A computer's heat sink closes an opening in a drone's floor from inside, with its fins out in the wet air below, and the joint round it must keep spray out of the electronics. From the middle of the opening, which is 35.5 x 33 mm, the plate measures 58 x 44 mm with 4 mm corners; it rests on four stops, 5.5 mm across and 1 mm high, at ±24 and ±16.5 mm, through which its screws pass. The plate runs warm, and 30 seals a year are needed.

Here the screws stand inside the sealed area, so the seal has to surround them. I cut one frame from self-adhesive closed-cell foam, with the plate's outline of 58 x 44 mm and the floor's window of 35.5 x 33 mm.

Four 5.8 mm holes fit over the stops with 0.15 mm a side and locate the frame while it is stuck down. Outside each hole at least 2.1 mm of foam remains, and 3.3 mm between hole and window. The outer strip also holds back water that creeps up past a screw.

The foam is 1.5 mm thick and ends at 1 mm when the plate meets its stops, a squeeze of one third. The stops carry the screws' force, so the foam isn't crushed and the plate lies level.

The model, in FreeCAD:

```python
"""Sink gasket."""

import FreeCAD as App
import Part
from FreeCAD import Vector

SIDES = (1, -1)
PLAY = 0.3  # on the diameter, between a stop and its hole in the foam
SEAL_FREE = 1.5
SINK_R = 4
SINK_STOP_D = 5.5
FIN_PITCH, FIN_T = 5.5, 1.5
SINK = (58, 44)
FINS = (7, 32, 9)
SINK_HOLES = [(i * 24, j * 16.5) for i in SIDES for j in SIDES]


def slab(size, r, z0, z1):
    """A plate with round corners between two heights."""
    length, width = size
    plate = Part.makeBox(length, width, z1 - z0, Vector(-length / 2, -width / 2, z0))
    corners = [e for e in plate.Edges if e.BoundBox.ZLength > (z1 - z0) / 2]
    return plate.makeFillet(r, corners)


def fin_window(fins):
    number, length, _ = fins
    return (number - 1) * FIN_PITCH + FIN_T + 1, length + 1


def frame_gasket(size, r, window, window_r, stops=(), stop_d=0):
    gasket = slab(size, r, 0, SEAL_FREE)
    gasket = gasket.cut(slab(window, window_r, 0, SEAL_FREE))
    for x, y in stops:
        gasket = gasket.cut(Part.makeCylinder(stop_d / 2, SEAL_FREE, Vector(x, y, 0)))
    return gasket


SINK_GASKET = (SINK, SINK_R, fin_window(FINS), 0.5, SINK_HOLES, SINK_STOP_D + PLAY)

result = frame_gasket(*SINK_GASKET)
Part.show(result)
```
